Thirteen rollers, 16 mm in diameter and 19 mm long, circle a shaft inside a plain raceway of 97 mm, and this ring carries them on the shaft. It must also hold them axially, centred on its width, with 0.02 to 0.08 mm of end play, and guide their ends. The roller corners are 0.6 mm, and their end faces are flat from 9 to 14.5 mm diameter. Radial clearance in the row is 0.04 mm on diameter. The shaft seat is 50 mm k5, with a 61 mm shoulder and a fillet of up to 2 mm; the ring's width is 27 mm. A cage of 74.5 mm inside diameter turns around it and must not touch. The hardest-pressed roller bears with 43 kN at a static peak. Lubrication is oil or grease, up to 100 °C. Yearly need: 20,000.

The raceway is 97 − 2 × 16 − 0.04 = 64.96 mm. A rib on each side, 70.5 mm in diameter, stands 2.8 mm above it, touches only the flat land of the roller ends and clears the cage by 2 mm. The ribs are 19.04 mm apart, which gives 0.04 mm of end play, and about 4 mm thick. Their faces lean back about half a degree to draw oil in, and their edges are chamfered 0.3 mm.

Raceway and ribs are both ground, so each corner has a 1 mm radius relief, 0.4 mm into the raceway and 0.1 mm into the rib. It lets the wheel run out, clears the roller's corner and avoids a sharp root that could crack in the quench. It leaves 15.6 mm of raceway. Rounded 3 mm bore corners clear the shaft fillet. The ring is turned from 100Cr6 tube, hardened to 62 HRC, then ground on faces, bore, raceway and ribs.

The part in CadQuery (millimetres):

```python
"""Inner ring."""

from math import radians, sqrt, tan
import cadquery as cq

BORE = 50
WIDTH = 27
BORE_CORNER = 3  # rounded chamfer, ISO 582; clears a shaft fillet of 2
BORE_CORNER_R = 5
OUTER_RACE = 97
RIB_D = 70.5
RIB_CHAMFER = 0.3  # on both edges of each rib
RIB_LEAN = 0.5  # degrees; draws oil in behind the roller ends
RELIEF_R = 1  # grinding relief in each corner of the channel
RELIEF_DEPTH = 0.4  # into the raceway
RELIEF_UNDERCUT = 0.1  # into the rib, behind its ground face
RADIAL_PLAY = 0.04  # ISO 5753 group N, set by choosing the rollers' size group
END_PLAY = 0.04  # rollers between the ribs
ROLLER_D = 16
ROLLER_L = 19
INNER_RACE = OUTER_RACE - 2 * ROLLER_D - RADIAL_PLAY
CHANNEL = ROLLER_L + END_PLAY
RELIEF_CENTRE = (INNER_RACE / 2 - RELIEF_DEPTH + RELIEF_R, CHANNEL / 2 + RELIEF_UNDERCUT - RELIEF_R)  # r, z
TRACK = 2 * (RELIEF_CENTRE[1] - sqrt(RELIEF_R**2 - (RELIEF_R - RELIEF_DEPTH) ** 2))  # inner raceway between the reliefs


def rib_points():
    """The upper rib's guiding face as (r, z): its foot at the relief, and its corner with the rib's diameter."""
    foot_r = RELIEF_CENTRE[0] + sqrt(RELIEF_R**2 - (RELIEF_R - RELIEF_UNDERCUT) ** 2)
    return (foot_r, CHANNEL / 2), (RIB_D / 2, CHANNEL / 2 + (RIB_D / 2 - foot_r) * tan(radians(RIB_LEAN)))


seat, face = BORE / 2, WIDTH / 2
foot, (rib, guide) = rib_points()
result = (
    cq.Workplane("XZ")
    .moveTo(INNER_RACE / 2, 0)
    .lineTo(INNER_RACE / 2, TRACK / 2)  # raceway between the ribs
    .radiusArc(foot, RELIEF_R)
    .lineTo(rib - RIB_CHAMFER, guide)
    .lineTo(rib, guide + RIB_CHAMFER)
    .lineTo(rib, face - RIB_CHAMFER)
    .lineTo(rib - RIB_CHAMFER, face)
    .lineTo(seat + BORE_CORNER, face)
    .radiusArc((seat, face - BORE_CORNER), -BORE_CORNER_R)
    .lineTo(seat, 0)
    .mirrorX()
    .revolve(360, (0, 0, 0), (0, 1, 0))
)
```
